Where a camera head's hood stands over its base, one long joint at the front and one at the back must keep out rain. Measure from the head's centre.

- Hood edge: 3.5 mm wide, from 71.5 to 75 mm out, and 143.6 mm long. It stops 1.35 mm above the flat base.
- At each end a rib on the base takes up the last 10 mm of length, out to 71.2.
- Other fittings on the base reach 66.5 mm out.
- The hood comes straight down by hand and is then held only by screws at its ends, so both joints together may push back with no more than 40 N.
- The seal must meet the end gaskets, flush with the hood's ends.
- 400 a year.

No screw presses on this joint, so a firm rubber would lift the hood in the middle. I use soft EPDM sponge, 2 mm thick, squeezed by a third to 1.35. At about 25 kPa under 503 mm² of hood edge, each strip pushes with 12.6 N, or 25 N for both.

The strip is 8 mm wide between the ribs, from 67 to 75 mm out. That uses the room there is and gives the adhesive back more to hold than the narrow edge needs. At each end it steps down to 3.8 mm and passes outside the rib, with 0.3 mm of play along the rib's inner end, and stops flush with the hood. A steel-rule die cuts this stepped outline in one stroke, so there are no joints at the corners.

The part in CadQuery (millimetres):

```python
"""Base gasket. A sponge strip under each lower edge of the hood, which comes straight down on it: 25 N squeeze both."""

import cadquery as cq

GASKET_GAP = 1.2
SILL_T = 2
HEAD_X = 85
HEAD_Y = 75
CHEEK_T = 12
HOOD_T = 3.5
CHEEK_X = HEAD_X - CHEEK_T
HOOD_X = CHEEK_X - GASKET_GAP
HEAD_RIB_T = 10
HEAD_RIB_Y = HEAD_Y - HOOD_T - 0.3

x = HOOD_X - HEAD_RIB_T - 0.3

result = (
    cq.Workplane("XY")
    .polyline([
        (x, HEAD_Y - 8),
        (x, HEAD_RIB_Y),
        (HOOD_X, HEAD_RIB_Y),
        (HOOD_X, HEAD_Y),
        (-HOOD_X, HEAD_Y),
        (-HOOD_X, HEAD_RIB_Y),
        (-x, HEAD_RIB_Y),
        (-x, HEAD_Y - 8),
    ])
    .close()
    .extrude(SILL_T)
)
```
